- Closes the rear of a trolley's pump bay; comes off with a tool.
- Datum: x from the middle (right, seen from the front), z from the ground.
- Lies on two posts, x ±133.5 to ±158.5, with M4 threads at x ±141, z 172.5, 412.5 and 652.5.
- Room: side flanges start at x ±151, the deck at z 676. The floor's edge, z 152 to 155, is to be lapped.
- Two drawers pass through at z 500 and 592: 241.6 wide, 76 high, slide runners out to x ±129.3. Their fronts, 275 x 88, close against the panel.
- Fan 120 at x 0, z 300: bolts on 105 square, 130 m³/h inward, filter outside.
- Mains inlet at x 98, z 395: body 28.4 x 61.4, M3 screws 40 apart across. M4 earth stud at x 98, z 335.
- M16 exhaust fitting at x −98, z 425.
- Indoors. 600 a year.

This is one flat sheet with many openings, so I laser cut it from 1.5 mm DC01 and powder coat it. At 600 a year that needs no press tool. It has no folds, as the posts back both long edges and six screws hold it there.

The outline is 300 x 522.5 mm. That leaves 1 mm to each side flange and 0.5 mm under the deck, and laps the floor's edge by 2 mm.

Each drawer opening is 263 x 80 mm. The drawer has 2 mm above and below, and the slide runners pass with 2.2 mm at each side. The drawer fronts still cover the edges by 6 mm at the sides and 4 mm above and below.

The fan draws through thirteen 5 mm slots inside a 117 mm circle. Their 6,100 mm² passes 130 m³/h at about 6 m/s, and they are too narrow for a finger when the filter is off.

The inlet's cut-out is 29 x 62 mm, 0.3 mm clear all round.

The part in CadQuery (millimetres):

```python
"""Rear panel."""

import math
import cadquery as cq

HALF = 160
DECK_Z = 678
SHEET = 1.5
DECK_T = 2
INSET = 1.5
FRAME_HALF = HALF - INSET
FLOOR_Z, FLOOR_T = 152, 3
FLOOR_TOP = FLOOR_Z + FLOOR_T
POST = 25
BAY_HALF = FRAME_HALF - POST
RAIL_T = 6
RAIL_Z = DECK_Z - DECK_T - RAIL_T
POST_MID = (FLOOR_TOP + RAIL_Z) / 2
REAR_HALF, REAR_SCREWS = 150, [(s * 141, POST_MID + 240 * k) for s in (1, -1) for k in (-1, 0, 1)]
DRAWER_ZS = (500, 592)
DRAWER_H = 76
BAY_FAN = (120, 105)
BAY_FAN_AT = (0, 300)
MAINS_AT = (98, 395)
MAINS_CUT = (29, 62)
MAINS_PITCH = 40
EXHAUST_AT = (-98, 425)
PANEL_STUD = (98, 335)
SIDES = (1, -1)
CLEAR = {3: 3.4, 4: 4.5, 5: 5.5, 6: 6.6, 8: 9, 10: 11, 12: 13.5}
CLINCH = {3: (4.2, 6.3, 1.5), 4: (5.4, 7.9, 2), 5: (6.4, 8.7, 2)}  # hole, body, height


def corners(w, at=(0, 0)):
    return [(at[0] + a * w / 2, at[1] + b * w / 2) for a in SIDES for b in SIDES]


def fan_grille(body, fan, at, t):
    """Slots of 5 within the fan's circle, and its screw holes"""
    r = fan[0] / 2 - 3
    rows = int((r - 6) // 8)
    for k in range(-rows, rows + 1):
        length = 2 * round(math.sqrt(r * r - (8 * k) ** 2))
        body = body.pushPoints([(at[0], at[1] + 8 * k)]).slot2D(length, 5).cutBlind(-t)
    return body.pushPoints(corners(fan[1], at)).circle(CLEAR[4] / 2).cutBlind(-t)


bottom, top = FLOOR_Z + 1, DECK_Z - DECK_T - 0.5

# The sheet with its drawer and mains openings, all with corners of 2
panel = (
    cq.Workplane("XZ")
    .pushPoints([(0, (bottom + top) / 2)])
    .rect(2 * REAR_HALF, top - bottom)
    .pushPoints([(0, z) for z in DRAWER_ZS])
    .rect(2 * BAY_HALF - 4, DRAWER_H + 4)
    .pushPoints([MAINS_AT])
    .rect(*MAINS_CUT)
    .extrude(-SHEET)
    .edges("|Y")
    .fillet(2)
)

panel = fan_grille(panel, BAY_FAN, BAY_FAN_AT, SHEET)

panel = (
    panel.pushPoints([(MAINS_AT[0] + s * MAINS_PITCH / 2, MAINS_AT[1]) for s in SIDES])
    .circle(CLINCH[3][0] / 2)
    .cutBlind(-SHEET)
    .pushPoints([PANEL_STUD])
    .circle(4 / 2)
    .cutBlind(-SHEET)
    .pushPoints([EXHAUST_AT])
    .circle(16.5 / 2)
    .cutBlind(-SHEET)
    .pushPoints(REAR_SCREWS)
    .circle(CLEAR[4] / 2)
    .cutBlind(-SHEET)
)

result = panel
```
